A clear round lid covers the sample table of a bench instrument. Plates go in through an opening in it, which this part closes. Datum: the lid's crown on its axis.

- Lid surface: flat to radius 45, sloping to radius 264 at z −6, then a skirt leaning 3° out to radius 270 at z −122, where a fixed rim begins.
- Opening: from radius 100 outward; its sides spread 26° each way from the middle until they are 214 apart, then run parallel and down the skirt to z −103.
- Pivot on the axis: a 10 mm post and a 2 mm washer, with 3.6 mm free between washer and cap.
- It turns at least 55° to clear the opening, by one gloved hand, with at most 10 N.
- Samples must stay visible. Wiped with ethanol.
- 400 a year.

A clear shell that follows the lid suits thermoforming, so the door is polycarbonate, 3 mm thick, trimmed on a router. It copies the lid's shape 2 mm further out, the same gap that the pivot's washer sets, so the faces do not rub. The 3° skirt also lets it leave the tool.

In plan it is a sector from a hub of 40 mm radius, widening to 262. When centred, that covers the opening with 24 mm a side at the skirt and 6 at its inner end. The hub's 10.3 bore runs on the 10 mm post, and its 3 mm thickness leaves 0.6 free under the cap, so the cap cannot clamp it. The skirt is drawn 0.2 mm above the rim, but the door's weight hangs to one side of the pivot and the 0.6 play lets it tip, so the skirt will rest on the rim and drag; that force is still to be tested.

For the hand there is a hollow ridge with a round crest, formed in the same sheet. It stands about 11 mm proud and runs up the skirt and over the shoulder, so fingers can push it from either side.

CAD program (FreeCAD, mm):

```python
"""Door. The origin is on the lid's axis, 238 mm below its crown (LID_CROWN); z points up."""

import math

import FreeCAD as App
import Part
from FreeCAD import Vector

RIM_Z = 116
LID_R = 270
LID_T = 3
LID_DRAFT = 3
LID_Z = 232
LID_CROWN = 238
LID_HUB_R = 45
LID_EDGE = 10
DOME_Z = 352
DOOR_HALF = 29.5
DOOR_W = 262
DOOR_GAP = 2
DOOR_HUB_R = 40
GRIP_AT, GRIP_FROM, GRIP_R, GRIP = 23, 185, 5.5, [(-9, 6), (0, -37), (9, 6)]  # the grip's section is a wedge with a round crest
DOOR_BORE = 10.3
UP = Vector(0, 0, 1)
BACK = Vector(0, 1, 0)


def rounded(points, radii):
    """A wire through the points; radii: one for each inner point, 0 for a sharp corner."""
    edges = []
    start = points[0]
    for before, corner, after, radius in zip(points, points[1:], points[2:], radii):
        if radius == 0:
            edges.append(Part.LineSegment(start, corner).toShape())
            start = corner
            continue
        a = (before - corner).normalize()
        b = (after - corner).normalize()
        half = a.getAngle(b) / 2
        first = corner + a * (radius / math.tan(half))
        last = corner + b * (radius / math.tan(half))
        middle = corner + (a + b).normalize() * (radius / math.sin(half) - radius)
        edges.append(Part.LineSegment(start, first).toShape())
        edges.append(Part.Arc(first, middle, last).toShape())
        start = last
    edges.append(Part.LineSegment(start, points[-1]).toShape())
    return Part.Wire(edges)


def lid_profile(inset, foot):
    """The lid's skirt and top, inset from the outer face: foot, shoulder, crown."""
    r = lambda z: LID_R - inset - (z - RIM_Z) * math.tan(math.radians(LID_DRAFT))
    return (r(foot), foot), (r(LID_Z - inset), LID_Z - inset), (LID_HUB_R, LID_CROWN - inset)


def lid_round(inset, foot):
    profile = [(0, foot), *lid_profile(inset, foot), (0, LID_CROWN - inset), (0, foot)]
    wire = rounded([Vector(x, 0, z) for x, z in profile], [0, LID_EDGE - inset, 0, 0])
    return Part.Face(wire).revolve(Vector(0, 0, 0), UP, 360)


def door_body(inset, foot=RIM_Z - 10):
    """A round that covers the lid, with the raised grip; inset from the door's outer face."""
    low, shoulder, crown = (Vector(r, 0, z) for r, z in lid_profile(0, foot - 10))
    ridge = shoulder + (crown - shoulder) * ((shoulder.x - GRIP_FROM) / (shoulder.x - crown.x))
    path = rounded([low, shoulder, ridge, ridge + Vector(-35, 0, -18)], [14, 14])

    half = math.atan2(GRIP[2][0], GRIP[2][1] - GRIP[1][1])
    tip = GRIP[1][1] + inset / math.sin(half)
    base = GRIP[2][1] - inset
    wide = (base - tip) * math.tan(half)
    inward = (shoulder - low).normalize().cross(BACK)
    wedge = [low + BACK * x + inward * y for x, y in [(-wide, base), (0, tip), (wide, base), (-wide, base)]]
    section = rounded(wedge, [GRIP_R - inset, 0])
    grip = path.makePipeShell([section], True, False)
    grip = grip.rotated(Vector(0, 0, 0), UP, -90 - GRIP_AT)

    cover = lid_round(inset - DOOR_GAP - LID_T, foot)
    body = cover.fuse(grip).removeSplitter()

    # the edges where the grip meets the round
    seam = []
    for e in body.Edges:
        middle = e.valueAt((e.FirstParameter + e.LastParameter) / 2)
        if not RIM_Z <= middle.z <= DOME_Z:
            continue
        point = Part.Vertex(middle)
        if cover.distToShape(point)[0] < 0.01 and grip.distToShape(point)[0] < 0.01:
            seam.append(e)
    return body.makeFillet(5 + inset, seam)


def door_plan(z, height):
    """The door's outline as a block, from z up."""
    knee = DOOR_W / 2 / math.tan(math.radians(DOOR_HALF))
    outline = [(0, 0), (-DOOR_W / 2, -knee), (-DOOR_W / 2, -300), (DOOR_W / 2, -300), (DOOR_W / 2, -knee), (0, 0)]
    block = Part.Face(Part.makePolygon([Vector(x, y, z) for x, y in outline])).extrude(UP * height)
    hub = Part.makeCylinder(DOOR_HUB_R, height, Vector(0, 0, z))
    block = block.fuse(hub).removeSplitter()
    corners = [e for e in block.Edges if e.BoundBox.ZLength > 1 and -100 < e.CenterOfMass.y < -10]
    return block.makeFillet(30, corners)


door = door_plan(RIM_Z + 0.2, 150).common(door_body(0))
door = door.cut(door_body(LID_T))
door = door.cut(Part.makeCylinder(DOOR_BORE / 2, 20, Vector(0, 0, LID_CROWN + 10), Vector(0, 0, -1)))

result = door.removeSplitter()
Part.show(result)
```
